Behind the bend line of a press brake, this part spans two steel posts and carries the rail for the stop fingers; the setter raises it by hand, and it must fit between frames 2,600 mm apart. From its middle and its underside, the posts stand at ±1,160 mm, each with an M16 thread in its top; the right one holds the part firmly, while the left one has a tongue 36 mm long and 30 mm wide on which the part floats 2 mm each way along its length but can't turn. The rail, 23 mm wide and 2,220 mm long, lies 100 mm up, and its M6 screws, one every 120 mm out to ±960 mm, reach 7 mm below it; at ±1,080 mm the M6 screw of an end stop reaches 8 mm below it. A height rule hangs at the rear, near the right post, on two M5 screws 1,141 mm from the middle, 32 and 62 mm up. An operator pushes sheet against the fingers with about 100 N, the drive can reach 6 kN in a collision, and we build 150 a year.

Stiffness against the sheet's push matters most, with little weight for the setter to raise. A square aluminium tube, 100 x 100 x 10 mm, weighs about 23 kg at 2,500 mm. In steel it would weigh almost three times as much.

With 100 N in the middle of the 2,320 mm span it bows 100 x 2,320³ / (48 x 70,000 x 4.5 million) = 0.08 mm. A 6 kN collision there gives 6,000 x 2,320 / 4 / 90,000 = 39 N/mm², well within 6063-T6.

The 10 mm wall also gives the rail's M6 screws their full 7 mm of thread.

Above each post, a 26 mm hole in the top wall lets the M16 screw and its key through. At the left, the lower wall has a slot 50 x 30.12 mm. Its width guides the tongue closely, and its length lets the aluminium grow with heat without pushing the posts apart. The tube is bought as stock, sawn, drilled and tapped, and the slot is milled.

The model, in build123d:

```python
"""Gauge beam, drawn where it stands in the machine: its middle at x = 0 and y = 1150, its underside at z = 900, its rear toward +y. The sizes of cabinet, hood, lamp and cable ties belong to other parts, and don't shape it."""

from typing import NamedTuple
from build123d import *

X, Y, Z = Vector(1, 0, 0), Vector(0, 1, 0), Vector(0, 0, 1)
CUT = Mode.SUBTRACT
SIDES = (-1, 1)  # left, right


def about(middle, width):
    return middle - width / 2, middle + width / 2


def row(count, pitch, middle=0):
    return [middle + (k - (count - 1) / 2) * pitch for k in range(count)]


def rounds(starts, way, d, length, mode=Mode.ADD):
    """Round bosses, or holes, that run from each start along way."""
    with Locations(*[Plane(Vector(start), z_dir=way).location for start in starts]):
        Cylinder(d / 2, length, align=(Align.CENTER, Align.CENTER, Align.MIN), mode=mode)


def outline(plane, corners):
    """A sketch through corners (u, v), or (u, v, radius) where they are rounded."""
    with BuildSketch() as sketch:
        Polygon(*[corner[:2] for corner in corners], align=None)
        for u, v, radius in [corner for corner in corners if len(corner) == 3]:
            fillet(sketch.vertices().sort_by_distance((u, v, 0))[0], radius)
    return plane * sketch.sketch


def prism(axis, span, corners, mode=Mode.ADD):
    """An outline extruded over span: corners are (y, z) along X, (x, z) along Y, (x, y) along Z."""
    plane = Plane.YZ if axis is X else Plane.XZ if axis is Y else Plane.XY
    extrude(outline(plane, corners).moved(Pos(axis * min(span))), amount=abs(span[1] - span[0]), dir=axis, mode=mode)


def oblong(u, v, radius):
    return [(u[0], v[0], radius), (u[1], v[0], radius), (u[1], v[1], radius), (u[0], v[1], radius)]


def box_tube(axis, span, u, v, wall):
    prism(axis, span, oblong(u, v, 1.5 * wall))
    prism(axis, span, oblong((u[0] + wall, u[1] - wall), (v[0] + wall, v[1] - wall), 0.5 * wall), CUT)


SHEET = 2  # thickness of the height rule, and of the machine's covers
PITCH = {4: 0.7, 5: 0.8, 6: 1, 8: 1.25, 10: 1.5, 12: 1.75, 16: 2, 20: 2.5, 24: 3, 30: 3.5}
CLEAR = {4: 4.5, 5: 5.5, 6: 6.6, 8: 9, 10: 11, 12: 13.5, 16: 17.5, 20: 22, 24: 26, 30: 33}
HEAD = {4: 7, 5: 8.5, 6: 10, 8: 13, 10: 16, 12: 18, 16: 24, 20: 30, 24: 36}
CAP = "ISO4762"
BUTTON = "ISO7380"
SUNK = "ISO10642"


class Screws(NamedTuple):
    """A pattern of like screws. at: under their heads; way: where they point; grip: what they pass before their thread; sunk: depth of the counterbore."""
    standard: str
    d: int
    length: int
    grip: float
    way: Vector
    at: list
    sunk: float = 0

    def on(self, place):
        return self._replace(way=(place * Pos(self.way)).position - place.position, at=[(place * Pos(Vector(p))).position for p in self.at])

    def side(self, side):
        flip = lambda v: Vector(side * v.X, v.Y, v.Z)
        return self._replace(way=flip(self.way), at=[flip(Vector(p)) for p in self.at])

    def past(self, depth):
        return [Vector(p) + self.way * depth for p in self.at]


def clearance(*patterns):
    for s in patterns:
        rounds(s.at, s.way, CLEAR[s.d], s.grip, CUT)
        if s.sunk:
            rounds(s.at, -s.way, HEAD[s.d] + 2, s.sunk, CUT)
        if s.standard == SUNK:
            with Locations(*[Plane(Vector(p), z_dir=s.way).location for p in s.past(-0.2)]):
                Cone(1.12 * s.d + 0.2, 0, 1.12 * s.d + 0.2, align=(Align.CENTER, Align.CENTER, Align.MIN), mode=CUT)


def tapped(*patterns, through=0):
    for s in patterns:
        rounds(s.past(s.grip), s.way, s.d, through or s.length - s.grip + 2 * PITCH[s.d], CUT)


class Bores(NamedTuple):
    """Like holes that take no screw of the machine. at: their mouths; way: into the piece."""
    d: float
    depth: float
    way: Vector
    at: list

    def side(self, side):
        flip = lambda v: Vector(side * v.X, v.Y, v.Z)
        return self._replace(way=flip(self.way), at=[flip(Vector(p)) for p in self.at])

    def places(self, depth=0):
        return [Plane(Vector(p) + self.way * depth, z_dir=-self.way).location for p in self.at]


FRAME_X, FRAME_T = 1330, 60  # side frames and cylinders
FRAME_IN, FRAME_OUT = about(FRAME_X, FRAME_T)
FRAME_TOP = 2440
THROAT = 410
RAIL_HIGH, RAIL_PITCH, RAIL_SINK = 22, 60, 9
BLOCK_TOP = 40
STOP_HIGH = 30


def rail_holes(length):
    return row(int((length - 16) // RAIL_PITCH) + 1, RAIL_PITCH)


def rail_screws(length, step=1):
    """step: 2 for a lightly loaded rail, which has a screw in every second hole."""
    return Screws(CAP, 6, 20, RAIL_HIGH - RAIL_SINK, -Z, [(x, 0, RAIL_HIGH - RAIL_SINK) for x in rail_holes(length)[step:-1:step]])


def stop_screws(length):
    return Screws(CAP, 6, 60, RAIL_HIGH + STOP_HIGH, -Z, [(s * rail_holes(length)[-1], 0, RAIL_HIGH + STOP_HIGH) for s in SIDES])


SCALE_FRAME_X = (1388, 1403)
SCALE_Y = 205
SCALE_HEAD_Z = 1550
LINK_X = (1406, 1421)
SCALE_ROD = 80
LINK_Z = SCALE_HEAD_Z - SCALE_ROD
GAUGE_PLATE_X = FRAME_IN - 20
GAUGE_RIB = 20
GAUGE_Y = 1150
GAUGE_CARRIAGE_X = GAUGE_PLATE_X - GAUGE_RIB - BLOCK_TOP
GAUGE_POST_X = 1160
POST_HOUSING_X = (1125, GAUGE_CARRIAGE_X - 20)
POST_HOUSING_Z = (545, 800)
BEAM_LONG = 2500
BEAM_SQUARE = 100
BEAM_WALL = 10
BEAM_Z = 900
GAUGE_UP = 90
POST_WASHER = (CLEAR[16], 60, 8)  # bore, outside, height
BEAM_SCREW = Screws(CAP, 16, 45, BEAM_WALL + POST_WASHER[2], -Z, [(GAUGE_POST_X, GAUGE_Y, BEAM_Z + BEAM_WALL)])
SLIDE_LONG = 36
SLIDE_W = 30
SLIDE_PLAY = 0.12
BEAM_FLOAT = 2
BEAM_SLOT = oblong(about(-GAUGE_POST_X, SLIDE_LONG + 2 * (BEAM_FLOAT + 5)), about(GAUGE_Y, SLIDE_W + SLIDE_PLAY), 5)
NUT_COLLAR = (60, 4)
FINGER_RAIL_LONG = 2220
FINGER_RAIL = Pos(0, GAUGE_Y, BEAM_Z + BEAM_SQUARE)
HEIGHT_PULLEY_Z = POST_HOUSING_Z[1] + NUT_COLLAR[1]
CRANK_BAR_X = (POST_HOUSING_X[0] - 30, POST_HOUSING_X[0])
CRANK_BAR_Z = (HEIGHT_PULLEY_Z - 35.1, HEIGHT_PULLEY_Z - 0.1)
HEIGHT_RULE = Plane((CRANK_BAR_X[1] + 1, GAUGE_Y + BEAM_SQUARE / 2, CRANK_BAR_Z[1]), x_dir=X, z_dir=Y).location  # it hangs from the beam, and is read at the crank bar's top edge
HEIGHT_RULE_W, HEIGHT_RULE_Y = 30, (-170, GAUGE_UP + 10)
HEIGHT_RULE_SCREWS = Screws(BUTTON, 5, 12, SHEET, -Z, [(HEIGHT_RULE_W / 2, HEIGHT_RULE_Y[0] + y, SHEET) for y in (12, 42)])
HOOD_Z = (1922, 2737)
FASCIA_Z = (2180, 2720)
NOTCH_Z = 2280
LAMP_LONG = 1720
LAMP_Y = (-85, -55)
LAMP_ENTRY = Bores(12, SHEET, Z, [(30 - LAMP_LONG / 2, sum(LAMP_Y) / 2, NOTCH_Z)])
BOSS_HIGH = 15  # welded bosses, tapped M8
CABINET_Y = (620, 1420)
CABINET_Z = (880, 2080)
CABINET_DEEP = 278
CABINET_DOOR_DEEP = 20
CABINET_FACE = -FRAME_OUT - CABINET_DEEP - 2 - CABINET_DOOR_DEEP
CABINET_MOUTH = -FRAME_OUT - CABINET_DEEP
MOUNT_T = 3
MOUNT_FACE = -FRAME_OUT - SHEET - BOSS_HIGH - MOUNT_T


def on_cabinet(y, z, x=CABINET_FACE):
    return Plane((x, y, z), x_dir=-Y, z_dir=-X).location


class Module(NamedTuple):
    """What clips onto a rail. wide: along it; ways: wire entries in its upper and in its lower side."""
    wide: float
    high: float
    deep: float
    ways: int


MODULES = {"End clip": Module(9.5, 48, 35, 0), "Terminal strip": Module(31.2, 48, 47, 6), "Valve terminals": Module(72.8, 48, 47, 14), "Supply terminals": Module(51, 48, 47, 5), "Motor terminals": Module(40.8, 48, 47, 4),
           "Pump breaker": Module(54, 85, 74, 3), "Pump contactor": Module(55, 114, 135, 4), "Soft starter": Module(45, 125, 120, 4), "Crowning breaker": Module(45, 97, 92, 3),
           "Crowning contactor": Module(45, 58, 78, 4), "Drive breaker": Module(18, 85, 74, 1), "Supply breaker": Module(18, 85, 74, 1), "Power supply": Module(85, 125, 130, 6),
           "Circuit protector": Module(36, 90, 80, 4), "Safety controller": Module(135, 100, 115, 25), "Axis controller": Module(130, 100, 80, 17), "Valve amplifier": Module(110, 100, 80, 18)}
RAIL_ROWS = {1050: ["Terminal strip"] * 11 + ["Supply terminals"], 1295: ["Circuit protector", "Safety controller", "Axis controller", "Valve amplifier"],
             1590: ["Drive breaker", "Supply breaker", "Power supply", "Crowning contactor", "Crowning contactor", "Crowning breaker", "Soft starter", "Pump contactor", "Pump breaker"],
             1850: ["Terminal strip"] * 2 + ["Valve terminals"] * 2 + ["Terminal strip", "Motor terminals"]}  # height of the rail -> what it carries, from the front of the machine backward
DIN_RAIL_Y = 1030
DUCT_Z = (1155, 1435, 1745)
TERMINAL_RAILS, DUCTS = [[Plane((MOUNT_FACE, DIN_RAIL_Y, z), x_dir=Y, z_dir=-X).location for z in heights] for heights in (RAIL_ROWS, DUCT_Z)]
SERVO_DRIVE = on_cabinet(722, 1590, MOUNT_FACE)
BOND_GLAND = Plane((-FRAME_OUT - 60, CABINET_Y[0] + 42, CABINET_Z[0]), z_dir=-Z).location  # for the frame's earth wire


def rail_row(k):
    """Names and places of what the k-th rail carries, between two end clips."""
    names = ["End clip", *list(RAIL_ROWS.values())[k], "End clip"]
    widths = [MODULES[name].wide for name in names]
    return [(name, TERMINAL_RAILS[k] * Pos(sum(widths[:n]) + (widths[n] - sum(widths)) / 2, 0, 2)) for n, name in enumerate(names)]


def clipped(name):
    return [place for k in range(len(RAIL_ROWS)) for other, place in rail_row(k) if other == name]


def entry(place, rank=0):
    """The gland in the cabinet's floor or roof that lines up with a place on the mounting plate; glands stand in two ranks."""
    upper = place.position.Z > max(DUCT_Z)
    return Plane((MOUNT_FACE - 50 - 40 * rank, place.position.Y, CABINET_Z[upper]), z_dir=Z if upper else -Z).location


CABINET_GLANDS = [entry(strip, k % 2) for k, strip in enumerate(clipped("Terminal strip"))] + [BOND_GLAND] + [entry(SERVO_DRIVE * Pos(x, 0, 0), 1) for x in about(0, -40)]
ties = {}  # name -> the copy that its mount sticks on, and the mount's place


def stick(name, on, at, out, along):
    ties[name] = on, Plane(at, x_dir=along, z_dir=out).location


for s, hand in zip(SIDES, ("left", "right")):
    n, frame = (3 + s) // 2, f"{hand.title()} side frame-1"
    stick(f"{hand} link", f"Scale link-{n}", (s * LINK_X[1], 110, LINK_Z + 15), X * s, -Z)
    stick(f"{hand} scale", f"Scale frame-{n}", (s * SCALE_FRAME_X[1], SCALE_Y + 52, 1620), X * s, Z)
    for name, z in (("high", 1300), ("low", 760)):
        stick(f"{hand} throat {name}", f"Scale frame-{n}", (s * SCALE_FRAME_X[1], THROAT + 55, z), X * s, -Z)
    for name, y, z, along in (("rear", 1400, 200, Z), ("middle", 1000, 470, -Y)):
        stick(f"{hand} {name}", frame, (s * FRAME_IN, y, z), X * -s, along)
    stick(f"{hand} top", frame, (s * FRAME_X, 640, FRAME_TOP), Z, Y)
stick("fascia", "Fascia-1", (LAMP_ENTRY.at[0][0], LAMP_Y[0], FASCIA_Z[1] - SHEET), -Z, Y)
for name, x in (("inner", -1020), ("outer", -1380)):
    stick(f"hood {name}", "Hood top-1", (x, 20, HOOD_Z[1] - SHEET), -Z, -X)
stick("lamp", "Left side frame-1", (-FRAME_OUT, 740, 2340), -X, Y)
stick("pendant", "Left side frame-1", (-FRAME_OUT, 545, 2070), -X, Z)
for name, place in zip(("servo encoder", "servo motor"), CABINET_GLANDS[-2:]):
    stick(name, "Mounting plate-1", (MOUNT_FACE, place.position.Y, 1220), -X, Z)
stick("drive", "Mounting plate-1", (MOUNT_FACE, 745, DUCT_Z[2]), -X, Y)
stick("wall", "Cabinet-1", (CABINET_MOUTH + 80, CABINET_Y[1] - SHEET, 1060), -Y, Z)
for name, y, z in (("door", 1365, 1530), ("fan", 1235, 1400)):
    stick(name, "Cabinet door-1", (CABINET_FACE + SHEET, y, z), X, Z)

with BuildPart() as beam:
    box_tube(X, about(0, BEAM_LONG), about(GAUGE_Y, BEAM_SQUARE), (BEAM_Z, BEAM_Z + BEAM_SQUARE), BEAM_WALL)
    clearance(*[BEAM_SCREW._replace(sunk=BEAM_SQUARE).side(s) for s in SIDES])
    tapped(rail_screws(FINGER_RAIL_LONG, 2).on(FINGER_RAIL), stop_screws(FINGER_RAIL_LONG).on(FINGER_RAIL), HEIGHT_RULE_SCREWS.on(HEIGHT_RULE), through=BEAM_WALL)
    prism(Z, (BEAM_Z, BEAM_Z + BEAM_WALL), BEAM_SLOT, CUT)

result = beam.part
```
